Cooling air enters a robot's hull through two openings in its front wall. This part keeps dust and spray out of that air.

Datum: the hull's centre line and the ground.

- It sits in a steel channel behind the wall, 410 mm wide, 18 mm deep, and from 503 to 572 mm above the ground.
- Wall openings: 170 × 56 mm, centred 115 mm each side and 531 mm up.
- Windows in the channel's back: 180 × 50 mm, centred 102.5 mm each side and 537.5 mm up.
- Two screw heads, 8 mm across and 3.4 mm high, stand inside the wall 9 mm each side of centre, 530 mm up.
- Airflow: up to 200 m³/h in total.
- It must not rattle or let air round its edges, and it has to be washable.

One per machine, 40 a year.

Open-cell foam with 60 pores an inch passes air, catches dust and can be rinsed. I cut it from 20 mm sheet, which needs no tool.

The channel is 18 mm deep, so the mat is squeezed by 2 mm. That holds it still and presses it against the channel's back, where at least 9.5 mm of steel between the windows and the mat's outer edges stops air from going round it. The wall alone wouldn't seal, for the openings' lower edges are level with the channel's floor. Its outline, 410 × 69 mm, fills the channel, and one mat serves both openings.

The two screw heads would lift the foam off the wall, so one 30 mm hole on the centre line clears both, with 2 mm to spare beyond each head. The hole lies behind solid wall: 15 mm of foam remain between its edge and the nearest wall opening, so air can't go straight through it.

At 200 m³/h the air enters the two openings at about 2.9 m/s. The pressure drop, clean and dirty, has to be tested.

The model, in FreeCAD:

```python
"""Filter mat. Open-cell filter foam, 60 pores an inch

The origin is the middle of the face on the wall, 537.5 mm above the ground. X runs across, Y down and Z into the hull.
"""

import FreeCAD as App
import Part
from FreeCAD import Vector

GRILLE_POSTS = [(9, 530), (221, 550)]
BAFFLE_Z = (503, 572)
FILTER_T = 20
BAFFLE_W = 410

height = BAFFLE_Z[1] - BAFFLE_Z[0]
mat = Part.makeBox(BAFFLE_W, height, FILTER_T, Vector(-BAFFLE_W / 2, -height / 2, 0))
hole_y = sum(BAFFLE_Z) / 2 - GRILLE_POSTS[0][1]  # clears the two screw heads inside the wall
mat = mat.cut(Part.makeCylinder(GRILLE_POSTS[0][0] + 6, FILTER_T + 2, Vector(0, hole_y, -1)))

result = mat
Part.show(result)
```
